Along each side of a scrubber's brush deck hangs a rubber skirt that keeps the water in. Something has to hold it evenly against the deck's flange, and that is your part: two per machine, 2,000 a year.

Heights are from the floor. The flange is upright, 3 mm thick and 155 mm long, and reaches from 66 down to 28 mm. The skirt lies on its outer face: 4 mm gum rubber, 165 mm long, from the floor up to 62 mm. Two M5 screws go through everything at a height of 39 mm, 67.5 mm to either side of the middle, with lock nuts inside.

Water and grit push the rubber outward with up to 20 N. The skirt wears and gets replaced, by people without gloves. It is wet here all day.

Two screws 135 mm apart would pinch the rubber locally and let it gape between them, so a flat strip spreads their grip. I cut it from 2 mm mild steel, 165 mm long like the skirt and 28 mm high. Over the 135 mm span, 20 N spread along it bends such a strip by 0.16 mm, which 4 mm of squeezed rubber makes up for.

The strip is centred on the screws and so reaches from 25 to 53 mm above the floor. Below it 25 mm of rubber stays free to flex over grit. The two holes are 5.5 mm, the normal clearance for M5.

It's a plain laser part with no bend, so the same piece fits both sides. Bare hands will hold it: the corners are rounded to 3 mm, and the edges are tumbled before the powder coat, which also covers a rounded edge better than a sharp one.

CAD program (CadQuery, mm):

```python
"""Skirt strip. Its y is the height above the floor, and z points outward from the flange's outer face."""

import math

import cadquery as cq

SIDES = (1, -1)
CLEAR = {3: 3.4, 4: 4.5, 5: 5.5, 6: 6.6, 8: 9, 10: 10.5}  # clearance holes, ISO 273
DECK_EDGE = [(36, -352), (60, -364), (143, -364), (243, -305), (243, -138), (150, -82)]  # half of it, from above
SKIRT_T = 4
SKIRT_STRIP = (28, 2)
SKIRT_SCREW_Z = 39
SKIRT_SCREW_IN = 16

SKIRT_L = math.dist(DECK_EDGE[3], DECK_EDGE[4])

length = SKIRT_L

height, thickness = SKIRT_STRIP

result = (
    cq.Workplane("XY", origin=(0, SKIRT_SCREW_Z, SKIRT_T))
    .rect(length - 2, height)
    .extrude(thickness)
    .edges("|Z")
    .fillet(3)
    .faces(">Z")
    .workplane()
    .pushPoints([(s * (length / 2 - SKIRT_SCREW_IN), 0) for s in SIDES])
    .hole(CLEAR[5])
)
```
